This cover closes the top and rear of a plug-in power converter that slides into a rack shelf. Sizes run back from the case's front edge, across from its right side, and down from its top.

- Outside: 104 wide, at most 260 long.
- Shelf guides fill 6.5 of width and 3 of height along both top edges; nothing may foul them.
- Side rails carry it, their tops 4.8 down and their ends 259.2 back. M2.5 threads: 30.5, 124 and 212 back, 3 and 101 across; one in each rear end, 19.4 down. A fin of each rail, 8.2 to 17.5 in from its side, rises to 1.5 down.
- Front plate's M3 threads: 5 back, 52 and 89 across.
- A bezel barb, 2.2 x 5.4, enters the cover 4 back, 61 across.
- A 40 mm fan stands 1 to 29 back and 7.2 to 47.2 across, its top 0.4 down.
- The circuit board's upper face is 34 down; its tongue, 11 to 93 across, runs out 13 past the rear.
- 6.8 l/s of air leaves at the rear; IP20.
- 200,000 a year.

The guides and the air outlet shape this piece. I make it of 0.76 mm galvanised steel in a progressive die. Both long edges step down 4 mm over a width of 7. Small strips raised 0.9 leave 3.1 over the 3 mm guides, so the case does not rattle.

The fan's top lies within the sheet's thickness, so the sheet is notched round it. Screw heads may not stand proud: the countersinks suit undercut heads 0.55 deep, which the sheet can hold. A 2.8 x 6 window drops over the bezel's barb.

The rear grille is folded down from the same blank, with 1 mm reliefs at the fold's ends, and screws to the rails' ends. Its 30 windows of 10 x 5 give 1,500 mm², of which the rails' ends cover about 5%, so the air leaves at 4.8 m/s, and 5 mm is well under IP20's 12.5. The fold comes last in the die.

The model, in FreeCAD:

```python
"""Top cover. x runs back from the case's front edge, y across from 0.5 outside its right side, and z up, with the case's top at 40.8."""

import math

import FreeCAD as App
import Part
from FreeCAD import Vector

LENGTH, WIDTH, HEIGHT = 260, 105, 40.8
MID_Y, MID_Z = WIDTH / 2, HEIGHT / 2
SIDE = 0.5  # the case lies this far inside the bezel
SHEET, BEND_R = 0.76, 0.65
BEND = SHEET + BEND_R
STEP_Y, STEP_Z = 7.5, 4  # the cover's stepped edges run in the shelf's guides
SCREW_X, SCREW_Y = (30.5, 124, 212), (3.5, WIDTH - 3.5)
CASE_SCREWS = [(x, y) for x in SCREW_X for y in SCREW_Y]
FRONT_X, FRONT_Y = 5, (52.5, 89.5)
NOTCH_X, NOTCH_Y, EAR_X, EAR_Y = 29.7, 48, 27, 6.5  # the fan stands in a notch of the cover
BRIDGE_X, BRIDGE_Y, BRIDGE_L, BRIDGE_W, BRIDGE_H = 46, (4, WIDTH - 4), 14, 1.6, 0.9  # raised strips take up the play in the guides
HOOK_X, HOOK_Y, HOOK_L, HOOK_W = 4, 61.5, 2.8, 6
SINK = 0.55
HEAD = {2.5: 4.7, 3: 5.5}
VENT_W, VENT_H, VENT_WEB, VENT_Z = 10, 5, 1.5, 34.8
VENTS = [(MID_Y + (col - 3.5) * (VENT_W + VENT_WEB), VENT_Z - row * (VENT_H + VENT_WEB))
         for row in range(4) for col in range(8) if row or 0 < col < 7]
RELIEF, GRILLE_Z, GRILLE_FOOT = 1, 9, 5.5
NECK_Y = STEP_Y + BEND + RELIEF
BOARD_T = 2
BOARD_Z = STEP_Z + SHEET
DECK = BOARD_Z + BOARD_T
RAIL_TOP = HEIGHT - STEP_Z - SHEET
RAIL_MID = (DECK + RAIL_TOP) / 2


def block(x0, x1, y0, y1, z0, z1):
    return Part.makeBox(x1 - x0, y1 - y0, z1 - z0, Vector(x0, y0, z0))


def bent_face(points, bends):
    """A face round the points; bends gives the centre of each quarter arc by the index of its first point."""
    edges = []
    for i, start in enumerate(points):
        end = points[(i + 1) % len(points)]
        if i in bends:
            centre = bends[i]
            middle = centre + (start + end - centre * 2) * math.sqrt(0.5)
            edges.append(Part.Arc(start, middle, end).toShape())
        else:
            edges.append(Part.LineSegment(start, end).toShape())
    return Part.Face(Part.Wire(edges))


def countersink(position, direction, head):
    """A countersunk hole that enters the sheet at position."""
    radius = head / 2 - SINK
    cone = Part.makeCone(head / 2, radius, SINK, position, direction)
    return cone.fuse(Part.makeCylinder(radius, SHEET, position + direction * SINK, direction))


def cover_blank():
    """The cover without its grille, mirrored top to bottom: its top lies on z = 0."""
    outer = Vector(0, STEP_Y - BEND_R, STEP_Z - BEND_R)
    inner = Vector(0, STEP_Y + BEND, BEND)
    profile = bent_face(
        [
            Vector(0, SIDE, STEP_Z),
            Vector(0, STEP_Y - BEND_R, STEP_Z),
            Vector(0, STEP_Y, STEP_Z - BEND_R),
            Vector(0, STEP_Y, BEND),
            Vector(0, STEP_Y + BEND, 0),
            Vector(0, MID_Y, 0),
            Vector(0, MID_Y, SHEET),
            Vector(0, STEP_Y + BEND, SHEET),
            Vector(0, STEP_Y + SHEET, BEND),
            Vector(0, STEP_Y + SHEET, BOARD_Z - BEND),
            Vector(0, STEP_Y - BEND_R, BOARD_Z),
            Vector(0, SIDE, BOARD_Z),
        ],
        {1: outer, 3: inner, 7: inner, 9: outer},
    )
    half = profile.extrude(Vector(LENGTH, 0, 0))
    cover = half.fuse(half.mirror(Vector(0, MID_Y, 0), Vector(0, 1, 0))).removeSplitter()
    openings = [
        block(0, EAR_X, 0, NOTCH_Y, 0, BOARD_Z),
        block(0, NOTCH_X, EAR_Y, NOTCH_Y, 0, BOARD_Z),
        block(HOOK_X - HOOK_L / 2, HOOK_X + HOOK_L / 2, HOOK_Y - HOOK_W / 2, HOOK_Y + HOOK_W / 2, 0, BOARD_Z),
    ]
    up = Vector(0, 0, 1)
    holes = [countersink(Vector(x, y, STEP_Z), up, HEAD[2.5]) for x, y in CASE_SCREWS]
    holes += [countersink(Vector(FRONT_X, y, 0), up, HEAD[3]) for y in FRONT_Y]
    for tool in openings + holes:
        cover = cover.cut(tool)

    ramp = [(-BRIDGE_L / 2, 0), (BRIDGE_H - BRIDGE_L / 2, -BRIDGE_H), (BRIDGE_L / 2 - BRIDGE_H, -BRIDGE_H), (BRIDGE_L / 2, 0)]
    strip = ramp + [(x, z + SHEET) for x, z in ramp[::-1]]
    for y in BRIDGE_Y:
        slot = block(BRIDGE_X - BRIDGE_L / 2, BRIDGE_X + BRIDGE_L / 2, y - BRIDGE_W / 2, y + BRIDGE_W / 2, STEP_Z, BOARD_Z)
        points = [Vector(BRIDGE_X + x, y - BRIDGE_W / 2, STEP_Z + z) for x, z in strip]
        bridge = Part.Face(Part.makePolygon(points + points[:1])).extrude(Vector(0, BRIDGE_W, 0))
        cover = cover.cut(slot).fuse(bridge)
    return cover.removeSplitter()


GRILLE_EDGE = [(NECK_Y, HEIGHT - BEND), (NECK_Y, RAIL_TOP - 0.3), (SIDE, RAIL_TOP - 0.3), (SIDE, DECK + 0.2), (GRILLE_FOOT, DECK + 0.2), (GRILLE_FOOT, GRILLE_Z)]
GRILLE = GRILLE_EDGE + [(WIDTH - y, z) for y, z in GRILLE_EDGE[::-1]]
RELIEF_X = LENGTH - BEND - RELIEF

lip_centre = Vector(LENGTH - BEND, NECK_Y, HEIGHT - BEND)
lip = bent_face(
    [
        Vector(RELIEF_X, NECK_Y, HEIGHT),
        Vector(LENGTH - BEND, NECK_Y, HEIGHT),
        Vector(LENGTH, NECK_Y, HEIGHT - BEND),
        Vector(LENGTH, NECK_Y, HEIGHT - 2 * BEND),
        Vector(LENGTH - SHEET, NECK_Y, HEIGHT - 2 * BEND),
        Vector(LENGTH - SHEET, NECK_Y, HEIGHT - BEND),
        Vector(LENGTH - BEND, NECK_Y, HEIGHT - SHEET),
        Vector(RELIEF_X, NECK_Y, HEIGHT - SHEET),
    ],
    {1: lip_centre, 5: lip_centre},
).extrude(Vector(0, WIDTH - 2 * NECK_Y, 0))

vents = []
for y, z in VENTS:
    vent = block(LENGTH - SHEET, LENGTH, y - VENT_W / 2, y + VENT_W / 2, z - VENT_H / 2, z + VENT_H / 2)
    corners = [edge for edge in vent.Edges if abs(edge.tangentAt(edge.FirstParameter).x) > 0.9]
    vents.append(vent.makeFillet(0.4, corners))

grille_points = [Vector(LENGTH - SHEET, y, z) for y, z in GRILLE]
grille = Part.Face(Part.makePolygon(grille_points + grille_points[:1])).extrude(Vector(SHEET, 0, 0))
grille = grille.cut(vents)

cover = (
    cover_blank()
    .mirror(Vector(0, 0, MID_Z), Vector(0, 0, 1))
    .cut(block(RELIEF_X, LENGTH, NECK_Y - RELIEF, WIDTH - NECK_Y + RELIEF, MID_Z, HEIGHT))
    .fuse(lip)
    .fuse(grille)
)
for y in SCREW_Y:
    cover = cover.cut(countersink(Vector(LENGTH, y, RAIL_MID), Vector(-1, 0, 0), HEAD[2.5]))

result = cover.removeSplitter()
Part.show(result)
```
